Two driven rollers carry wallpaper through a pasting unit; one of them dips in the paste. This is their body.

Datum is the roller's axis and the middle of its length. The side plates' inner faces are at ±280 mm. At each end a stainless journal with a plug 45.56 mm across and 12 long goes in and is welded. Paper up to 538 wide runs over the middle. The other roller's axis is parallel, 51.1 mm away, and at least 1.5 mm must stay free between the two surfaces. A straight rod meters a film of 0.3 mm on the wet roller, so the surface must run true to the journals within 0.02.

The drive puts in 9 N m at most. Water-based paste, daily washing. We need 120 a year.

The film is the demanding figure: run-out shows up directly as thick and thin paste. Welding pulls a thin tube out of true, so the order matters. I bore the seats, weld in the journals, and only then grind the outside on them.

Stainless tube of 50 x 2.5 is a stock size and stands the daily washing. It may be bowed by 0.8 mm over this length, and grinding takes only 0.3 off the radius. So I straighten each piece to 0.1 before boring, and check on the welded journals that no spot lies under 24.7 from the axis. Grinding then brings it to 49.4 mm, which cleans up the whole surface and leaves 1.7 between the two rollers. The wall is then 2.2, ample for 9 N m.

Both ends are bored to 45.6, 13 deep: the plug slides in with 0.04 of play and 1 mm to spare behind it. At the seats there are 2.2 mm of wall to weld to, and 1.9 after grinding. The tube is 540 long, 1 mm past the widest paper on each side, with 10 mm to each side plate for the journals.

CAD program (CadQuery, mm):

```python
"""Roller tube, drawn along z from one end: the middle of its length, the brief's datum, lies at z = 270. Both ends are bored out for the journals. Once these are welded in, the outside is ground true to their bearing seats, to 0.02."""

import cadquery as cq

FEED_D = 49.4
FEED_TUBE = (50, 2.5)
FEED_SEAT = 45.6
FEED_L = 540
PLUG_L = 12

bore = FEED_TUBE[0] - 2 * FEED_TUBE[1]
tube = cq.Workplane("XY").circle(FEED_D / 2).circle(bore / 2).extrude(FEED_L)
seat = cq.Workplane("XY").circle(FEED_SEAT / 2).extrude(PLUG_L + 1)

result = tube.cut(seat).cut(seat.translate((0, 0, FEED_L - PLUG_L - 1)))
```
